The middle of a servo motor's case: it holds the stator, sheds its heat and joins the two end castings. 6,000 a year.

Datum: front joint face, z = 0, and the shaft's axis.

- End castings bear at z = 0 and z = -150. Each has a spigot 119.99 mm across and 7 mm long, with a 2 mm O-ring at its root.
- Stator: steel ring 120.08 to 120.12 mm across, from z = -28 to -92, put in from the front. A tab on top is 5.8 mm wide and reaches radius 60.7 mm.
- Peak torque is 36 N m, also when hot.
- Four M5 screws pass through on a 135 mm circle, at 31.5° and every 90° on.
- A 6 mm dowel, 12 mm long, clocks each end at -31.5° on that circle and stands 6 mm proud.
- M8 bolts with 16 mm washers, on a 145 mm circle at 45°, are reached from behind.
- The front casting is 130 mm square; stay within it.
- Two labels, up to 29 mm wide, go on top.

The section is the same from end to end, so I extrude it in 6063-T6, saw it, face both ends square to the bore and bore only the fits. Screw holes, cooling grooves and the tab's way come with the extrusion.

The stator's seat is 119.99 mm at most, so the ring is at least 0.09 mm tight. At 150 °C the bore opens by 0.36 mm and the ring drops onto a 1 mm shoulder at z = -92. Aluminium outgrows steel when warm, so a way 6.3 mm wide keys the tab.

The corners are notched to 42.5 mm from the middle, which clears the washers. Grooves are 3 mm deep, but only 1 mm near the middle of the left and right sides. There the O-ring's mouth is 124 mm across, and a 3 mm groove would leave about 0.4 mm of wall; now it is 2.4 mm. The top keeps a flat 36.7 mm wide for the labels.

Extruded holes wander, so the M5 screws get 5.8 mm. Four others are extruded at 5 mm, and one is finished to 6 mm at both ends for the dowels.

The part in build123d (millimetres):

```python
"""Housing. z = 0 at its front face."""

import math
from functools import cache
from build123d import *

SIDE = 130
NOTCH = 42.5  # from the middle to the wall of a corner notch
NOTCH_R = 9
EDGE_R = 1
BORE = 120  # seat of both spigots, and the nominal size of the stator's
SPIGOT_L = 7
TIE_PCD = 135
TIE_ANGLE = 31.5
TIE_WAY = 5.8  # through the housing, ISO 273 coarse: extruded holes stray by 0.3
DOWEL_D = 6  # clocks each end on the housing
DOWEL_PILOT = 5  # as extruded, with stock to ream
DOWEL_DEPTH = 7
DOWEL_ANGLE = -TIE_ANGLE
FLANGE_L = 26
HOUSING_L = 150
HOUSING_BORE = 118  # as extruded
STATOR_SEAT_D = BORE - 0.01
SEAT_LEAD = (3, 1)  # cone from the flange's register down to that seat: its ends, ahead of the stack
STATOR_WAY = (6.3, 1)  # extruded way for the stator's tab: width, and depth from the seat
BORE_MOUTH = ((124, 0), (123.2, 0.7), (123.2, 2.9), (120.6, 2.9), (BORE, 3.4))  # O-ring's gland and lead-ins: diameter, depth
GROOVE_W = 2.5
GROOVE_PITCH = 6
GROOVE_FIRST = 8
GROOVE_DEPTHS = (1, 1, 3, 3, 3, 3)  # from the middle out; top and underside lack the shallow ones
GROOVE_R = 0.4
SHEET = 0.5
LAYERS = 128
STACK = LAYERS * SHEET
STACK_FRONT = -54  # from the motor's mounting face, which lies FLANGE_L ahead of z = 0
STACK_REAR = STACK_FRONT - STACK


def polar(r, angle):
    return r * math.cos(math.radians(angle)), r * math.sin(math.radians(angle))


def slope(length, angle):
    return length * math.tan(math.radians(angle))


TIES = [polar(TIE_PCD / 2, TIE_ANGLE + 90 * k) for k in range(4)]
SPARE_HOLES = [polar(TIE_PCD / 2, -TIE_ANGLE + 90 * k) for k in range(4)]
DOWEL_AT = polar(TIE_PCD / 2, DOWEL_ANGLE)
STATOR_SHOULDER = STACK_REAR + FLANGE_L
SEAT_MOUTH, SEAT_START = [STATOR_SHOULDER + STACK + ahead for ahead in SEAT_LEAD]
REGISTER_END = SPIGOT_L + 1 - HOUSING_L


def half_section(*points):
    """A section to revolve about z, from (diameter, z) corners."""
    with BuildSketch(Plane.XZ) as section:
        Polygon(*[(d / 2, z) for d, z in points], align=None)
    return section.sketch


def turned(*points):
    with BuildPart() as solid:
        revolve(half_section(*points), Axis.Z)
    return solid.part


def drilled(d, depth):
    """A blind hole down from z = 0 with its lead-in and the drill's point."""
    return turned((0, 0), (d + 0.6, 0), (d, -0.3), (d, -depth), (0, -depth - slope(d / 2, 20)))


def from_behind(points, z):
    return [Pos(x, y, z) * Rot(180, 0, 0) for x, y in points]


def from_front(points, z):
    return [Pos(x, y, z) for x, y in points]


@cache
def outline(inset=0, corner=EDGE_R):
    """The body's section: a square with its corners notched for the mounting bolts."""
    side, notch = SIDE - 2 * inset, 2 * (SIDE / 2 - NOTCH + inset)
    with BuildSketch() as section:
        Rectangle(side, side)
        with GridLocations(SIDE, SIDE, 2, 2):
            RectangleRounded(notch, notch, NOTCH_R + inset, mode=Mode.SUBTRACT)
        if corner:
            fillet([v for v in section.vertices() if max(abs(v.X), abs(v.Y)) > side / 2 - 0.01], corner)
    return section.sketch


@cache
def housing_section():
    """The extrusion: cooling grooves, bore with the stator's way, four holes for the tie screws, and four smaller ones, one of them the dowels' pilot."""
    with BuildSketch() as grooves:
        for k, depth in enumerate(GROOVE_DEPTHS):
            at = GROOVE_FIRST + k * GROOVE_PITCH
            with GridLocations(SIDE, 2 * at, 2, 2):
                RectangleRounded(2 * depth, GROOVE_W, GROOVE_R)
            if depth == max(GROOVE_DEPTHS):
                with GridLocations(2 * at, SIDE, 2, 2):
                    RectangleRounded(GROOVE_W, 2 * depth, GROOVE_R)
    with BuildSketch() as section:
        add(outline())
        add(grooves.sketch, mode=Mode.SUBTRACT)
        fillet([v for v in section.vertices() if max(abs(v.X), abs(v.Y)) > SIDE / 2 - 0.01 and min(abs(v.X), abs(v.Y)) < NOTCH - 2 * EDGE_R], GROOVE_R)
        Circle(HOUSING_BORE / 2, mode=Mode.SUBTRACT)
        with Locations((0, BORE / 2 + STATOR_WAY[1])):
            RectangleRounded(STATOR_WAY[0], BORE / 8, GROOVE_R, align=(Align.CENTER, Align.MAX), mode=Mode.SUBTRACT)
        with Locations(TIES):
            Circle(TIE_WAY / 2, mode=Mode.SUBTRACT)
        with Locations(SPARE_HOLES):
            Circle(DOWEL_PILOT / 2, mode=Mode.SUBTRACT)
    return section.sketch


with BuildPart() as housing:
    extrude(housing_section(), amount=HOUSING_L, dir=(0, 0, -1))
    add(turned((0, 0), *[(d, -depth) for d, depth in BORE_MOUTH], (BORE, SEAT_MOUTH), (STATOR_SEAT_D, SEAT_START),
               (STATOR_SEAT_D, STATOR_SHOULDER), (0, STATOR_SHOULDER)), mode=Mode.SUBTRACT)
    add(turned((0, -HOUSING_L), *[(d, depth - HOUSING_L) for d, depth in BORE_MOUTH], (BORE, REGISTER_END), (0, REGISTER_END)), mode=Mode.SUBTRACT)
    with Locations(*from_front([DOWEL_AT], 0), *from_behind([DOWEL_AT], -HOUSING_L)):
        add(drilled(DOWEL_D, DOWEL_DEPTH), mode=Mode.SUBTRACT)

result = housing.part
```
